A small oil cylinder in a prosthetic knee swings between two aluminium cheeks, by about 18° when the knee bends fully. It needs a removable pivot on each side. Distances are from the knee's mid-plane.

- Each cheek has an outer seat at 22.8 mm, in a recess 12 mm across, and an inner face at 17.15 mm. Its hole may be up to 8 mm.
- The cylinder carries a lined bush of 6 mm bore, from 13.05 to 17.05 mm. The outer 1 mm of it is a flange with a rounded mouth. The hole behind the bush is blind and ends at 12.55 mm.
- Full oil pressure, 100 bar on an 18 mm piston, loads the two pivots with 2.54 kN together.
- The pivot must go in and come out from outside with a hand key, with the cylinder in place.
- Sweat and rain.
- 600 a year.

A shouldered screw does both jobs: its thread holds in the cheek and its plain end is the journal. Only 5.65 mm of cheek is available, so the thread is a fine M8 × 0.5, with a relief groove under the head. The swinging cylinder could work so short a thread loose, so it is set in medium-strength threadlocker, which a hand key still undoes.

The journal is ground to 5.97 mm for the 6 mm bush and is 4.2 mm long. Each takes 1.27 kN. The bush's straight part is centred 2.7 mm from the shoulder, so the bending stress is 1,270 × 2.7 / 20.9 mm³ = 164 MPa. Stainless 420, turned and then hardened and tempered, carries that easily and gives the lining a hard surface. A 0.6 mm fillet eases the step to the thread.

The domed head is 11 mm across, so it fits the recess, and stands 3 mm high. Its 4 mm hexagon is 2 mm deep, with room below for the broach's chips.

The part in CadQuery (millimetres):

```python
"""Pivot screw. z = 0 is the seat under its head, 22.8 mm from the knee's mid-plane; z points outward."""

import math

import cadquery as cq

CHIP_ROOM, RELIEF = 0.4, 0.9  # room under a broached hexagon; behind a thread of 0.5 pitch
RUNNING = 0.03  # off a ground journal in a lined bush
PIVOT_HALF = 17.15
TRUNNION_HALF = 16.05
TRUNNION_DEPTH = 3.5
PIVOT_SEAT = 22.8
PIVOT_FILLET = 0.6
PIVOT_THREAD, PIVOT_HEAD, PIVOT_KEY_DEPTH, PIVOT_BUSH = (8, 0.5), (11, 3, 4), 2, (6, 8, 4, 12, 1)  # bush: bore, outside, length, flange, its thickness

(head, height, key), (thread, pitch) = PIVOT_HEAD, PIVOT_THREAD
shoulder, tip = PIVOT_HALF + 0.1 - PIVOT_SEAT, TRUNNION_HALF - TRUNNION_DEPTH + 0.5 - PIVOT_SEAT
journal, root = PIVOT_BUSH[0] - RUNNING, thread - 0.7
rim, flat, size = 0.8, key + 2, 0.3

# the dome leaves the flat at a slope of 0.1
run, drop = (head - flat) / 2, height - rim
dome_radius = math.hypot(run, drop) / (2 * math.sin(math.atan2(drop, run) - math.atan(0.1)))

part = (
    cq.Workplane("XZ")
    .moveTo(0, height)
    .lineTo(flat / 2, height)
    .radiusArc((head / 2, rim), dome_radius)
    .lineTo(head / 2, 0)
    .lineTo(root / 2, 0)
    .lineTo(root / 2, -RELIEF)
    .lineTo(thread / 2, -RELIEF)
    .lineTo(thread / 2, shoulder + size)
    .lineTo(thread / 2 - size, shoulder)
    .lineTo(journal / 2 + PIVOT_FILLET, shoulder)
    .tangentArcPoint((-PIVOT_FILLET, -PIVOT_FILLET))
    .lineTo(journal / 2, tip + size)
    .lineTo(journal / 2 - size, tip)
    .lineTo(0, tip)
    .close()
    .revolve(360, (0, 0), (0, 1))
)

# hexagon socket, with corners on the x axis
corner = key / 2 / math.cos(math.pi / 6)
hexagon = [(corner * math.cos(i * math.pi / 3), corner * math.sin(i * math.pi / 3)) for i in range(6)]
top = cq.Workplane("XY", origin=(0, 0, height))
part = part.cut(top.polyline(hexagon).close().extrude(-PIVOT_KEY_DEPTH))
part = part.cut(top.circle(key / 2).extrude(-PIVOT_KEY_DEPTH - CHIP_ROOM))

result = part
```
